On top of a small robot's truss lies a pentagonal ring of 11 mm square beams, whose outer faces are 103.2 mm from the axis; this part, 5 a year, spans the ring to guide the air hoses at its centre and to carry five motion-capture markers on 18 mm adhesive bases, 77 to 86 mm out. Measured from the axis in the ring's top plane, each beam's middle lies 97.7 mm out, at 90 degrees and every 72, and has a 5.5 mm slot, 102 mm long, right through from top to bottom and another from side to side. A collar with a 9.7 mm shank, 7 mm long, enters the centre from below, and the load is only hoses, fittings and markers, indoors.

Five arms run from the hub to the middles of the beams and end flush with the ring's outer faces. They are 18 mm wide, the width of a marker's base, and 11.4 mm thick. The hub has a 10 mm hole for the collar.

Under each arm's end a lug drops into the beam's slot. It is 18 mm wide, 11 mm deep and 4.7 mm thick: 0.4 mm of play on each side, because five lugs must enter five slots at once. A 4 mm cross hole in the lug lines up with the beam's sideways slot, so a 2.5 mm cable tie can hold it down, and the whole part comes off by cutting five ties and unplugging the hoses. The lugs' ends are chamfered by 0.5 mm to find their slots.

I print it in PLA on its top face, lugs upward. The arms then bend along the layers, and nothing needs support.

The model, in CadQuery:

```python
"""Spider. z = 0 is the face that lies on the top ring."""

import math
import cadquery as cq


def tan(degrees):
    return math.tan(math.radians(degrees))


SIDES = 5
STEP = 360 / SIDES
EDGE = 150
BEAM = 11
SLOT = 5.5
APOTHEM = EDGE / 2 / tan(STEP / 2)
MIDDLE = APOTHEM - BEAM / 2  # centre line of a ring beam
TOP_EDGES = [90 + STEP * k for k in range(SIDES)]
LEAD = 0.5  # lead-in chamfers
ARM_W, ARM_H = 18, 11.4
LUG_HOLE = 4
LUG_PLAY = 0.4  # five lugs must meet five slots at once
HUB_HOLE = 10

arm = cq.Workplane("XY").box(APOTHEM, ARM_W, ARM_H, centered=(False, True, False))
lug = (
    cq.Workplane("XY", origin=(MIDDLE, 0, -BEAM / 2))
    .box(SLOT - 2 * LUG_PLAY, ARM_W, BEAM)
    .faces(">X")
    .workplane(centerOption="CenterOfMass")
    .hole(LUG_HOLE)
    .faces("<Z")
    .edges()
    .chamfer(LEAD)
)

spider = cq.Workplane("XY")
for a in TOP_EDGES:
    spider = spider.union(arm.rotate((0, 0, 0), (0, 0, 1), a))

spider = (
    spider.faces(">Z")
    .workplane(origin=(0, 0, 0))
    .hole(HUB_HOLE)
    .faces("<Z")
    .edges("%CIRCLE")
    .chamfer(LEAD)
)

for a in TOP_EDGES:
    spider = spider.union(lug.rotate((0, 0, 0), (0, 0, 1), a))

result = spider
```
